An electric actuator pushes up one rail of a lifting cradle. Its rod ends in an eye, held between two equal pieces under the rail. Design that piece; with two actuators a boat, 800 are needed a year.

Measured from the pin's axis:
- The rail is aluminium tube, 20 mm wide, with its underside 33 mm above. The piece is welded there, across the rail.
- The eye is 21 mm wide and reaches 12 mm above the axis. The two pieces stand 22 mm apart.
- The pin is a shoulder screw, 8 mm in diameter, with a 30 mm shoulder that must span both pieces.
- The actuator pushes with 1,000 N. Count on one piece taking it all if the eye leans.
- The joint turns by a degree or two at most.
- Splashed with fresh water.

The shoulder settles the thickness: 30 mm less the 22 mm gap leaves 4 mm for each piece. A plain lug is then laser cut from 4 mm 5052.

The hole is 8.4 mm, an easy fit for a pin that hardly turns. With the full 1,000 N on one lug, the pin bears with 1,000 / (8 x 4) = 31 MPa.

The lug is 25 mm wide. Its end is a half circle about the hole, which leaves 8.3 mm of metal all round. The width carries straight up to the foot, 33 mm above the pin, and stands 2.5 mm proud of the rail on each side, so the weld has a ledge to sit on. Across the hole, 16.6 x 4 mm remains, which would see 15 MPa in a full pull. The outline is symmetric, so one part fits both sides of the eye.

The model, in CadQuery:

```python
"""Cradle lug."""

import cadquery as cq

PIN_HOLE = 8.4  # 0.4 over the pin's 8 mm shoulder
CRADLE_RAIL = (20, 50, 2)
CRADLE_TOP = 713
ACTUATOR_Z = 175
ACTUATOR_L = 455
LUG_T = 4
LUG_W = 25
CRADLE_LOW = CRADLE_TOP - CRADLE_RAIL[1]
thick = LUG_T
width = LUG_W
reach = CRADLE_LOW - ACTUATOR_Z - ACTUATOR_L
hole = PIN_HOLE

result = (
    cq.Workplane("XY")
    .moveTo(-width / 2, 0)
    .threePointArc((0, -width / 2), (width / 2, 0))
    .lineTo(width / 2, reach)
    .lineTo(-width / 2, reach)
    .close()
    .moveTo(0, 0)
    .circle(hole / 2)
    .extrude(thick)
)
```
